A dial on the elbow of an arm prosthesis winds a spring through a cycloid reducer. This is the reducer's fixed ring, mounted on the outside of a steel strap.

Datum: the elbow axis and the strap's outer face.
- The moving disc lies from 0.1 to 2.9 mm above the face and orbits by 0.5 mm. It has 15 lobes, shaped to run on 16 round teeth of 1.25 mm radius, centred on a 13 mm radius. Its crests reach 12.7 mm from the axis.
- The strap has two holes for 2.5 mm pins, opposite each other, 15 mm from the axis. One pin reaches on through the strap to limit the winding.
- Torque on the ring: about 3 N m.
- Room: 35.6 mm diameter, and 3.8 mm up to the dial.
- 120 a year; greased, turned only now and then.

Sixteen loose rollers would need sixteen holes and pins. The dial turns seldom and slowly, so I make the teeth in one piece with the ring, in 42CrMo4, and let the disc slide on them.

The teeth follow the disc: 1.25 mm radius on a 13 mm circle. Between them, hollows of 1.5 mm radius reach 13.16 mm from the axis, nearly 0.5 mm clear of the disc's crests, and a 2.5 mm cutter can mill them.

The ring is 35 mm across and 3.3 mm thick. It covers the disc's full height and stays 0.5 mm below the dial.

Both pins are pressed into reamed holes directly behind a tooth. There, 2 mm of metal lies inside the hole; behind a hollow it would be only 0.6 mm. The torque puts 3 / 0.030 = 100 N on each pin. The disc also pushes the whole ring sideways: its push acts 16 x 0.5 = 8 mm off the axis, so it is about 3 / 0.008 = 375 N, or 190 N a pin. Where the two add up, one pin takes nearly 300 N, provided that they share the load. That is about 60 MPa in shear, which a steel pin bears easily.

The blank is turned, then the teeth are milled and the pin holes reamed.

The model, in CadQuery:

```python
"""Dial ring. Z is the elbow axis, with its zero in the middle of the arm: the strap's outer face lies at z = -28, and the ring stands out from it toward -Z."""

import math
import cadquery as cq

LOBES = 16
LOBE_CIRCLE = 13
LOBE_R = 1.25
GAP_R = 1.5
DIAL_RING = (35, 3.3)
RING_PIN_R = 15
RING_PIN_D = 2.5
STRAP_Y = 25
STRAP_T = 3
PRESS = -0.02


def polar(r, degrees):
    return r * math.cos(math.radians(degrees)), r * math.sin(math.radians(degrees))


def on_wheel(centre, r, degrees):
    """The point of a wheel that lies in the given direction from its centre."""
    x, y = polar(r, degrees)
    return centre[0] + x, centre[1] + y


ARBOR_FACE = -STRAP_Y - STRAP_T
RING_PINS = [(side * RING_PIN_R, 0) for side in (1, -1)]
RING_FACE = ARBOR_FACE - DIAL_RING[1]

half = math.pi / LOBES
gaps = LOBE_CIRCLE * math.cos(half) - math.sqrt((GAP_R + LOBE_R + 0.01) ** 2 - (LOBE_CIRCLE * math.sin(half)) ** 2)

# Direction square to the short flat between the first lobe and the gap after it
step = 180 / LOBES
gap_x, gap_y = polar(gaps, step)
run = math.hypot(gap_x - LOBE_CIRCLE, gap_y)
lean = math.degrees(math.atan2(gap_y, gap_x - LOBE_CIRCLE) - math.acos(-(LOBE_R + GAP_R) / run))

ring = (
    cq.Workplane("XY", origin=(0, 0, RING_FACE))
    .circle(DIAL_RING[0] / 2)
    .extrude(DIAL_RING[1])
)

bore = cq.Workplane("XY", origin=(0, 0, RING_FACE)).moveTo(*on_wheel((LOBE_CIRCLE, 0), -LOBE_R, lean))
for k in range(LOBES):
    a = 2 * step * k
    b = a + 2 * step
    gap = polar(gaps, a + step)
    lobe = polar(LOBE_CIRCLE, b)
    bore = (
        bore.lineTo(*on_wheel(gap, GAP_R, a + lean))
        .threePointArc(polar(gaps + GAP_R, a + step), on_wheel(gap, GAP_R, b - lean))
        .lineTo(*on_wheel(lobe, -LOBE_R, b - lean))
        .threePointArc(polar(LOBE_CIRCLE - LOBE_R, b), on_wheel(lobe, -LOBE_R, b + lean))
    )
bore = bore.close().extrude(DIAL_RING[1])

pins = (
    cq.Workplane("XY", origin=(0, 0, RING_FACE))
    .pushPoints(RING_PINS)
    .circle((RING_PIN_D + PRESS) / 2)
    .extrude(DIAL_RING[1])
)

result = ring.cut(bore).cut(pins)
```
